Inside a robot's forearm, one drive tube runs within another. This pulley drives the outer tube and also holds the inner tube's rear bearing.

Measured from the face of the outer tube's bearing (inner ring 40 to 47 in diameter):
- outer tube: 40 outside, ends at 15.5, with a 5 x 3 x 14 key centred at 7.5
- inner tube's bearing: 30 x 47 x 9, from 17.5 to 26.5, to be held both ways
- belt: HTD 5M, 12 wide, middle at 22.75, to a 44-tooth pulley 150 away, ratio 1:1; that pulley's only flange lies from 30 to 32.5
- a fixed retaining plate with a 57 hole lies from 0 to 2, its screw heads up to 6
- the inner tube's own belt pulley has its flange, 74 across, from 31

Peak torque is 7 N m, speed up to 3,500 rpm. 450 a year.

One to one means 44 teeth, 68.9 over the tips. The belt then pulls 7 / 0.035 = 200 N.

The inner tube's belt pulls on the inner bearing from one side while this pulley turns, so that bearing's outer ring must stay tight or it creeps. In aluminium the seat would grow 0.02 mm away from the ring over 40 K, twice the fit's 0.01. I therefore turn it from C45.

The bearing sits in a 47 bore right under the teeth, between a shoulder and a snap ring, so its middle lies within 1 mm of the belt's. The other end is pressed 0.03 onto the tube and keyed, with an M4 set screw square to the key. The broached keyway runs out into a 43.6 step before the bearing seat.

The hub is 52 across, to pass the retaining plate, and its first millimetre is only 46, so it touches the inner ring alone. One flange of 74 guides the belt on one side, and the far pulley's flange on the other. This pulley's other side is open, but the neighbour's flange of 74 stands just beyond it, so the slack belt comes off the far pulley first and is then lifted over that flange. The pulley ends at 30, 1 mm short of its neighbour.

CAD program (FreeCAD, mm):

```python
"""A4 shaft pulley."""

import math
import FreeCAD as App
import Part
from FreeCAD import Vector

TIGHT = 0.03
RING_TIGHT = 0.0105
CLIP_GROOVE, CLIP_THICKNESS = 48.2, 1.5  # snap ring SB 47
BEARING_WIDTH = 9  # 61906
KEY_WIDTH, KEY_HEIGHT, KEY_SUNK = 5, 3, 1.9  # DIN 6885
BELT_PITCH = 5
PULLEY_FLANGE = 2.5
GROOVE_DEPTH, GROOVE_R, GROOVE_FLANK, TIP_R = 2.16, 1.56, 7, 0.48
NEST_Z = 17.5

# hub and bore: steps (d, up to z)
teeth = 44
hub = [(46, 1), (52, 13)]
bore = [(40 - TIGHT, NEST_Z - 2), (43.6, NEST_Z), (47 - RING_TIGHT, 30)]
shaft = 40
toothed = 14.5


def polar(radius, angle):
    return Vector(radius * math.cos(math.radians(angle)), radius * math.sin(math.radians(angle)), 0)


def outline(points):
    """The face inside an outline with rounded corners."""
    bends, edges = [], []
    for k, (here, radius) in enumerate(points):
        into = (here - points[k - 1][0]).normalize()
        out = (points[(k + 1) % len(points)][0] - here).normalize()
        turn = into.getAngle(out)
        leg = radius * math.tan(turn / 2)
        crown = here + (out - into).normalize() * (radius / math.cos(turn / 2) - radius)
        bends.append((here - into * leg, crown, here + out * leg))
    for (start, crown, end), following in zip(bends, bends[1:] + bends[:1]):
        edges.append(Part.Arc(start, crown, end).toShape())
        edges.append(Part.LineSegment(end, following[0]).toShape())
    return Part.Face(Part.Wire(edges))


def revolved(points):
    """A section (r, z) revolved about the z axis."""
    section = [Vector(r, 0, z) for r, z in points]
    return Part.Face(Part.makePolygon(section + section[:1])).revolve(Vector(0, 0, 0), Vector(0, 0, 1), 360)


def stepped(start, *steps, lead=0.5, inside=False):
    """The line (r, z) of a shaft or bore through steps (d, up to z), with a chamfer on each outer corner."""
    sign, line = -1 if inside else 1, []
    for k, (d, end) in enumerate(steps):
        r, edge = d / 2, d / 2 - sign * lead
        line += [(edge, start), (r, start + lead)] if k == 0 or sign * (d - steps[k - 1][0]) > 0 else [(r, start)]
        line += [(r, end - lead), (edge, end)] if k == len(steps) - 1 or sign * (d - steps[k + 1][0]) > 0 else [(r, end)]
        start = end
    return line


def pulley_outline(teeth, d):
    """Three corners a groove: its two tips, and the point where its flanks would meet. The first groove lies on +x."""
    r, across = d / 2, math.sin(math.radians(GROOVE_FLANK))
    meet = r - GROOVE_DEPTH + GROOVE_R - GROOVE_R / across
    half = GROOVE_FLANK - math.degrees(math.asin(meet * across / r))
    return [(polar(radius, 360 * k / teeth + angle), bend) for k in range(teeth) for radius, angle, bend in ((r, -half, TIP_R), (meet, 0, GROOVE_R), (r, half, TIP_R))]


pulley_d = round(teeth * BELT_PITCH / math.pi - 1.14, 2)
teeth_from = hub[-1][1] + PULLEY_FLANGE

# turned blank
outside = stepped(0, *hub, (round(pulley_d + 5), teeth_from), (pulley_d, teeth_from + toothed), lead=0.4)
inside = stepped(0, *bore, lead=0.4, inside=True)
part = revolved(outside + inside[::-1])

# The groove of the retaining ring that bears on the bearing
clip_groove = Part.makeCylinder(CLIP_GROOVE / 2, CLIP_THICKNESS + 0.1, Vector(0, 0, NEST_Z + BEARING_WIDTH))
part = part.cut(clip_groove)

# belt grooves
grooves = Part.makeCylinder(pulley_d / 2 + 5, toothed, Vector(0, 0, teeth_from))
profile = outline(pulley_outline(teeth, pulley_d))
profile.translate(Vector(0, 0, teeth_from))
grooves = grooves.cut(profile.extrude(Vector(0, 0, toothed)))
part = part.cut(grooves)

# keyway
keyway_top = shaft / 2 + KEY_HEIGHT - KEY_SUNK + 0.2
keyway = Part.makeBox(keyway_top, KEY_WIDTH, bore[0][1], Vector(0, -KEY_WIDTH / 2, 0))
part = part.cut(keyway)

# M4 screw through the hub
pulley_screw = Part.makeCylinder(4 / 2, (hub[-1][0] - shaft) / 2 + 2, Vector(0, shaft / 2 - 1, 7), Vector(0, 1, 0))
part = part.cut(pulley_screw)

result = part.removeSplitter()
Part.show(result)
```
